Lifting propeller for a ducted mini drone, turning anticlockwise seen from above. Two per craft, 400,000 a year.
- Shaft: plain, 1.0 mm, standing 6 mm out of the motor. Heights below count from the motor's top face. No separate fastener.
- Duct: 51 mm bore.
- Below: the motor's socket, 10.5 mm across, ends at 0.6 mm. Struts rise outward to 1.4 mm at 23 mm radius and may bend up by 1.1 mm in a bad landing.
- Above: a domed guard, its underside at 15 mm over the hub and 12.6 mm at 23 mm radius.
- Duty: 18.8 g of lift at 27,500 rpm in hover and 28 g at 33,800 rpm, for no more than 1.18 and 1.78 mN·m.
- It must survive touching a wall or a finger.

At 33,800 rpm, lightness and toughness matter more than stiffness, so the propeller is moulded in PP, which bends on a knock. A blade weighs about 0.08 g with its centre near 13 mm, so it pulls outward with 0.00008 x 0.013 x 3,540² = 13 N. Over a root of about 3 mm² that is some 4 MPa.

Two blades span 46 mm, leaving 2.5 mm to the duct. The chord peaks at 8 mm at 11 mm radius. The pitch falls from 33 degrees at the root to 12 at the tip, because the tip moves faster. The blades sit 3.1 mm above the hub's foot, so their tips clear the struts by 2.2 mm. Lift and torque are to be confirmed on a test stand.

The bore is a 0.9 mm square, 5 mm deep. Its four flats bite the 1.0 mm shaft, and a cone at the mouth guides it in. The hub is hollow round the bore, which saves mass and keeps its walls thin. Over the bore's end 2.5 mm stays solid, so the dome may sink a little there; a dimple 2 mm across and 1.3 mm deep in its top would leave 1.2 mm.

CAD program (FreeCAD, mm):

```python
"""Propeller B. z = 0 is the hub's foot, 1.0 mm above the motor's top face; MOTOR_Z and PROP_Z count from the craft's feet."""

import FreeCAD as App
import Part
from FreeCAD import Vector
from math import cos, radians, sin

MOTOR_L = 16.0
MOTOR_Z = 8.3
SHAFT_D = 1.0
SHAFT_OUT = 6.0
SHAFT_BITE = 0.1
PROP_R, PROP_Z, HUB_R, HUB_H, HUB_DOME, BLADE_Z, BLADE_T = 23.0, 25.3, 3.8, 5.0, 2.5, 3.1, 0.75
BLADE = [(3.3, 3.8, 33, 0.0), (7.0, 6.3, 29, -0.6), (11.0, 8.0, 24, -1.0), (15.0, 7.4, 19, -0.7), (19.0, 5.6, 15, -0.2), (PROP_R - 0.1, 3.0, 12, 0.4)]


def smooth(rows, at):
    """The row at that place, on a smooth curve through the given rows that never overshoots them."""
    rates = [[(v - u) / (b[0] - a[0]) for u, v in zip(a, b)] for a, b in zip(rows, rows[1:])]
    slopes = [rates[0], *([2 * p * q / (p + q) if p * q > 0 else 0 for p, q in zip(a, b)] for a, b in zip(rates, rates[1:])), rates[-1]]
    k = min(max(sum(r[0] <= at for r in rows) - 1, 0), len(rows) - 2)
    step = rows[k + 1][0] - rows[k][0]
    t = (at - rows[k][0]) / step
    return [(1 + 2 * t) * (1 - t) ** 2 * a + t * (1 - t) ** 2 * step * p + t * t * (3 - 2 * t) * b + t * t * (t - 1) * step * q
            for a, b, p, q in zip(rows[k], rows[k + 1], slopes[k], slopes[k + 1])]


def steps(first, last, count):
    return [first + (last - first) * k / (count - 1) for k in range(count)]


def turned(profile, angle=360):
    """A solid of revolution about z, from its (r, z) corners."""
    outline = Part.makePolygon([Vector(r, 0, z) for r, z in profile + profile[:1]])
    return Part.Face(outline).revolve(Vector(0, 0, 0), Vector(0, 0, 1), angle)


def blade_line(station):
    """The middle line of a blade's section, from trailing to leading edge, as y and z."""
    _, chord, pitch, sweep_y = station
    c, s = cos(radians(pitch)), sin(radians(pitch))
    return [(sweep_y + u * chord * c, BLADE_Z + u * chord * s + 0.04 * chord * (1 - 4 * u * u)) for u in (-0.5, -0.3, 0, 0.3, 0.5)]


def blade_stations():
    return [smooth(BLADE, r) for r in steps(BLADE[0][0], BLADE[-1][0], 9)]


def spline(points):
    curve = Part.BSplineCurve()
    curve.interpolate(points)
    return curve.toShape()


hand = 1

sections = []
for station in blade_stations():
    half = [BLADE_T / 2 / cos(radians(station[2])) * k for k in (0.65, 0.98, 1.05, 0.98, 0.65)]
    back = [Vector(station[0], y, z + h) for (y, z), h in zip(blade_line(station), half)]
    face = [Vector(station[0], y, z - h) for (y, z), h in zip(blade_line(station), half)]
    sections.append(Part.Wire([
        spline(back),
        Part.makeLine(back[-1], face[-1]),
        spline(face),
        Part.makeLine(face[0], back[0]),
    ]))
blade = Part.makeLoft(sections, True, False, False, 8)

top = HUB_H + HUB_DOME
dome = Part.Arc(Vector(HUB_R - 0.08, 0, HUB_H), Vector(HUB_R - 1.2, 0, top - 0.9), Vector(0.7, 0, top)).toShape()
rest = Part.makePolygon([Vector(0.7, 0, top), Vector(0, 0, top), Vector(0, 0, 0), Vector(HUB_R, 0, 0), Vector(HUB_R - 0.08, 0, HUB_H)])
hub = Part.Face(Part.Wire([dome] + rest.Edges)).revolve(Vector(0, 0, 0), Vector(0, 0, 1), 360)
propeller = hub.multiFuse([blade, blade.rotated(Vector(0, 0, 0), Vector(0, 0, 1), 180)])

# the hollow under the hub, and the square bore with its lead-in, whose flats bite the shaft
propeller = propeller.cut(turned([(1.4, 0), (HUB_R - BLADE_T, 0), (HUB_R - BLADE_T - 0.12, HUB_H - 0.1), (2.3, HUB_H + 0.8), (1.5, HUB_H + 0.8)]))
bore = SHAFT_D - SHAFT_BITE
propeller = propeller.cut(Part.makeBox(bore, bore, MOTOR_Z + MOTOR_L + SHAFT_OUT - PROP_Z, Vector(-bore / 2, -bore / 2, 0)))
propeller = propeller.cut(turned([(0, 0), (0.7, 0), (0.4, 0.4), (0, 0.4)]))
if hand < 0:
    propeller = propeller.mirror(Vector(0, 0, 0), Vector(0, 1, 0))

result = propeller
Part.show(result)
```
